Where the 9 mm rubber-jacketed grid lead leaves a solar inverter's cast housing, this part must hold it against an 80 N tug, keep it from kinking at the wall and seal to IP67, at -40 to 65 °C outdoors. The port is round, 13.5 mm at the outer face and narrowing by 2° a side to 12.7 mm at the inner face of the 11.5 mm painted wall; round its axis the flat outer face reaches 12 mm up, 11 mm down and 11 mm to each side. Yearly need: 300,000, each pressed in from outside with its lead already finished.

Seal, clamp and bend guard can be one piece if it is moulded straight onto the lead. TPU bonds to the primed jacket and stays flexible in the cold, so no gland or nut is needed.

The stem is 13.9 mm at the face and follows the port's 2° taper, 0.4 mm oversize, so it seals along the wall. It is 11.9 mm long, slightly more than the painted wall, so the barb can spring open behind it.

The barb is 14.1 mm across, 0.7 mm a side over the port's inner end. An 80 N pull on that ring gives 80 / 29.5 mm² = 2.7 MPa; the hold has to be tested, since a soft barb can fold. Its nose tapers 20° to lead it in.

Outside, a 21.5 mm flange stops the stem and takes the push. A 15 mm step carries on to 10.5 mm from the wall and spreads the lead's bend.

The model, in CadQuery:

```python
"""AC strain relief."""

from math import radians, tan
import cadquery as cq

PORT_DRAFT = 2
AC_CABLE = 9
AC_PORT = 13.5
PORT_WALL, SQUEEZE = 11.5, 0.4
RELIEF_STEM, RELIEF_BARB, RELIEF_NOSE = 11.9, 0.7, 2.5  # the stem is longer than the painted wall is thick

port_d = AC_PORT
cable = AC_CABLE
flange = (21.5, 6)
step = (15, 10.5)

throat = port_d - 2 * PORT_WALL * tan(radians(PORT_DRAFT))
stem_r = (port_d + SQUEEZE) / 2
barb_r = throat / 2 + RELIEF_BARB

part = cq.Workplane("XY")
for d, height in (flange, step):
    part = part.union(
        cq.Workplane("XY")
        .circle(d / 2)
        .extrude(height, taper=5)
        .faces(">Z")
        .edges()
        .fillet(1.5)
    )

# stem and barbed nose
plug = (
    cq.Workplane("XZ")
    .polyline(
        [
            (0, 0),
            (stem_r, 0),
            (stem_r - RELIEF_STEM * tan(radians(PORT_DRAFT)), -RELIEF_STEM),
            (barb_r, -RELIEF_STEM),
            (barb_r - RELIEF_NOSE * tan(radians(20)), -RELIEF_STEM - RELIEF_NOSE),
            (0, -RELIEF_STEM - RELIEF_NOSE),
        ]
    )
    .close()
    .revolve(360, (0, 0, 0), (0, 1, 0))
)

result = part.union(plug).faces(">Z").workplane(origin=(0, 0, 0)).hole(cable)
```
